Two metal shell halves of a small plug are held shut near the tip by a pair of these, for good. Measured from the cover's outer face, a round seat is 2.7 mm across and 0.5 mm deep; a 1.6 mm hole runs on through both halves to a second 2.7 mm seat, whose floor is 6.8 mm down and which is 0.3 mm deep from the far side. Neither end may stand proud, because the plug slides into a close cage, and service loads run across the axis and are mostly taken by the halves themselves. The plugs need 400,000 a year, and they work in dry indoor air.

With 400,000 a year and no need to reopen the shell, a semi-tubular rivet is the simplest closure. It is cold headed from soft C10C steel, which rolls over without cracking, and nickel plated.

The shank is 1.5 mm, for 0.1 mm of play in the hole, and grips 6.3 mm between the seats. The head is 2.5 x 0.5 mm and lies flush in its seat. At the other end a 1 mm bore leaves a wall of 0.25 mm, thin enough to roll outward into a tail 2.3 mm across and 0.3 mm high, flush as well.

Only the end is hollow, so the shank stays solid through most of the joint. Setting should take about 0.45 kN, to be tested; over the shank's 1.77 mm² that is about 250 MPa.

CAD program (FreeCAD, mm):

```python
"""Nose rivet, as set. Origin: under the head, 0.5 mm below the cover's outer face; +Z points out of the cover."""

import FreeCAD as App
import Part
from FreeCAD import Vector

HEIGHT = 8.5
LOW_LEDGE = 1.4
PLAY = 0.1
RIVET_D = 1.5
HEAD_D = 2.5
HEAD_H = 0.5
TAIL_D, TAIL_H, BORE_D, BORE_L = 2.3, 0.3, 1, 0.6  # the hollow end, rolled over
NOSE_GRIP = HEIGHT - HEAD_H - LOW_LEDGE - TAIL_H
grip = NOSE_GRIP


def rim(shape, radius, z):
    """The circular edges of this radius at height z."""
    return [
        e
        for e in shape.Edges
        if isinstance(e.Curve, Part.Circle)
        and abs(e.Curve.Radius - radius) < 1e-4
        and abs(e.Curve.Center.z - z) < 1e-4
    ]


end = Vector(0, 0, -grip - TAIL_H)

head = Part.makeCylinder(HEAD_D / 2, HEAD_H)
head = head.makeFillet(2 * PLAY, rim(head, HEAD_D / 2, HEAD_H))
tail = Part.makeCylinder(TAIL_D / 2, TAIL_H, end)
tail = tail.makeFillet(2 * PLAY, rim(tail, TAIL_D / 2, end.z))
shank = Part.makeCylinder(RIVET_D / 2, grip, Vector(0, 0, -grip))
bore = Part.makeCylinder(BORE_D / 2, BORE_L, end)

rivet = shank.fuse(head).fuse(tail).cut(bore)
rivet = rivet.makeFillet(2 * PLAY, rim(rivet, BORE_D / 2, end.z))

result = rivet
Part.show(result)
```
